- A work lamp on a robot's front plate sits under a folded sheet hood, open at the back. This part joins the hood to the plate.
- Datum: middle of the hood, at its top, on the front plate; y sideways, z up.
- Hood: 3 mm stainless sheet, 138 mm wide inside, its sides reaching down to z = -136.
- Front plate: M6 threads at y = ±40, z = -30 and y = ±55, z = -120.
- The lamp's cable leaves the plate at z = -65, 23 mm inboard of the middle, through a grommet 24 mm across. Inboard is +y on one side of the robot and -y on the other.
- The lamp is 112 mm across, centred at z = -77, its back 14 mm off the plate.
- Load: the 0.6 kg lamp hangs from the hood; rough ground.
- Hose spray. 60 a year.

A full back plate would cover the cable's grommet, so I cut the middle away and keep an upside-down U: a bar across the top and a leg down each side. The window is 82 mm wide and starts 45 mm down, which clears the grommet on either side. One symmetrical piece then serves both lamps.

It is 138 mm wide, to fit between the hood's sides, and starts 3 mm down, under the hood's top sheet. The legs are 28 mm wide with the lower screws on their centre lines, and run down as far as the hood does, so there is a seam along its whole height.

The material is 3 mm stainless 304, like the hood, so the two weld together without a change of filler. At 3 mm it also leaves 11 mm behind the lamp. A laser cuts the outline and the four 6.6 mm holes; nothing needs folding.

CAD program (FreeCAD, mm):

```python
"""Lamp hood back."""

import FreeCAD as App
import Part
from FreeCAD import Vector

SIDES = (-1, 1)  # right, left
TAP_CLEAR = {3: 3.4, 4: 4.5, 5: 5.5, 6: 6.6, 8: 9, 10: 11, 12: 13.5, 16: 17.5}  # clearance hole for each thread
HOOD_W = 144
HOOD_H = 136
HOOD_LEG = 28
LAMP_HOOD_SCREWS = [(s * y, z) for y, z in ((40, -30), (55, -120)) for s in SIDES]


def contour(points, thickness):
    """A plate on the YZ plane with a closed outline through (y, z) or (y, z, corner radius)."""
    corners = [Vector(0, p[0], p[1]) for p in points]
    shape = Part.Face(Part.makePolygon([*corners, corners[0]])).extrude(Vector(thickness, 0, 0))
    for p in points:
        if len(p) > 2:
            middle = Vector(thickness / 2, p[0], p[1])
            edges = [e for e in shape.Edges if e.CenterOfMass.distanceToPoint(middle) < 1e-3]
            shape = shape.makeFillet(p[2], edges)
    return shape


def holes(points, d, depth):
    return [Part.makeCylinder(d / 2, depth + 2, Vector(-1, p[0], p[1]), Vector(1, 0, 0)) for p in points]


def symmetric(half):
    """A whole outline from its half at y > 0."""
    return [*half, *[(-p[0], *p[1:]) for p in half[::-1]]]


y = HOOD_W / 2 - 3
plate = contour(symmetric([(y - HOOD_LEG, -45, 10), (y - HOOD_LEG, -HOOD_H, 6), (y, -HOOD_H), (y, -3, 4)]), 3)
plate = plate.cut(holes(LAMP_HOOD_SCREWS, TAP_CLEAR[6], 3))

result = plate
Part.show(result)
```
